Joins a helicopter's rotor blade to its fork. Distances run outward from the rotor's centre.

- Fork: a slot 18.05 mm wide, its floor at 108 mm and its tips at 155 mm. One upright 10 mm bolt at 139 mm.
- Blade: an aluminium spar that begins at 245 mm, with a rectangular cell 22 mm wide and 9 mm high. The cell's middle lies 7 mm above the fork's.
- The spar has cross holes for three 4 mm pins at 290, 310 and 330 mm, at the cell's mid-height.
- The blade pulls with about 8 kN and bends the joint up and down at every turn, for the aircraft's life.
- Outdoors, in rain.
- 120 a year.

Fatigue decides this part, so I look for a shape without a step. It is one piece of 7075, milled in plan from above and in its taper from both edges.

In the fork it is 30 mm wide and 18 mm thick, with a round end about the bolt. From 158 to 240 mm it tapers to a tang of 21.8 × 8.8 mm and climbs the 7 mm on the way. The inside corners are blended with a 40 mm radius, so there is no shoulder where the spar begins. I estimate about 160 MPa there in a hover, still to be tested.

The tang reaches 100 mm into the cell with 0.1 mm of glue on each side. Over some 6,100 mm² the bond carries 1.3 MPa. If it fails, the three pins hold 8 kN at about 106 MPa in double shear. Their holes lie at mid-height, where bending adds least. Paint keeps the weather off between fork and spar, and must stay there: at 0.05 mm a side it would make the fork end 18.1 mm thick, too much for the slot of 18.05 mm, and the glue on the tang needs metal, not paint. So both ends are masked. A conversion coat, under 0.001 mm thick, goes on all over before the paint, and the fork end is fitted with corrosion-inhibiting grease.

CAD program (CadQuery, mm):

```python
"""Blade root. z is up."""

import cadquery as cq

BOLT_X, ROOT_T, ROOT_W, ROOT_X = 139, 18, 30, (158, 245)
BLADE_BOLT = (10, 50, 35)
SPAR_CELL = (22, 9)
TANG_L, TANG_PINS, TANG_PIN, ROOT_TAPER_END, ROOT_TAPER_R = 100, (290, 310, 330), (4, 30), 240, 40
BLADE_RISE = 7  # the cell's middle over the fork's: the blade's pull then offsets the bending from its lift, as a precone would


def both(half):
    """An outline (x, y) from its half on +y."""
    return [*half, *[(x, -y) for x, y in half[::-1]]]


def blended(points, r, plane="XY"):
    """That outline with its inside corners rounded."""
    return cq.Workplane(plane).polyline(points).close().offset2D(r, "intersection").offset2D(-r, "arc")


def root_taper(fork, cell):
    """One flank of the root (x, half size), from its size in the fork to the tang in the spar's cell. It has no shoulder and no notch."""
    tang, end = cell / 2 - 0.1, ROOT_X[1] + TANG_L
    return [(ROOT_X[0], fork / 2), (ROOT_TAPER_END, tang), (end - 8, tang), (end, tang - 0.5)]


tapers = [[(start, fork / 2), *root_taper(fork, cell)] for start, fork, cell in zip((BOLT_X, BOLT_X - ROOT_W), (ROOT_W, ROOT_T), SPAR_CELL)]
plan = blended(both(tapers[0]), ROOT_TAPER_R).extrude(ROOT_T, both=True)
side = blended(
    [(x, z + BLADE_RISE * (x > ROOT_X[0])) for x, z in both(tapers[1])], ROOT_TAPER_R, "XZ"
).extrude(ROOT_W, both=True)

eye = cq.Workplane("XY").center(BOLT_X, 0).circle(ROOT_W / 2).extrude(ROOT_T, both=True)
bolt = cq.Workplane("XY").center(BOLT_X, 0).circle(BLADE_BOLT[0] / 2).extrude(ROOT_T, both=True)
pins = (
    cq.Workplane("XZ")
    .pushPoints([(x, BLADE_RISE) for x in TANG_PINS])
    .circle(TANG_PIN[0] / 2)
    .extrude(ROOT_W, both=True)
)

result = plan.union(eye).intersect(side).cut(bolt).cut(pins)
```
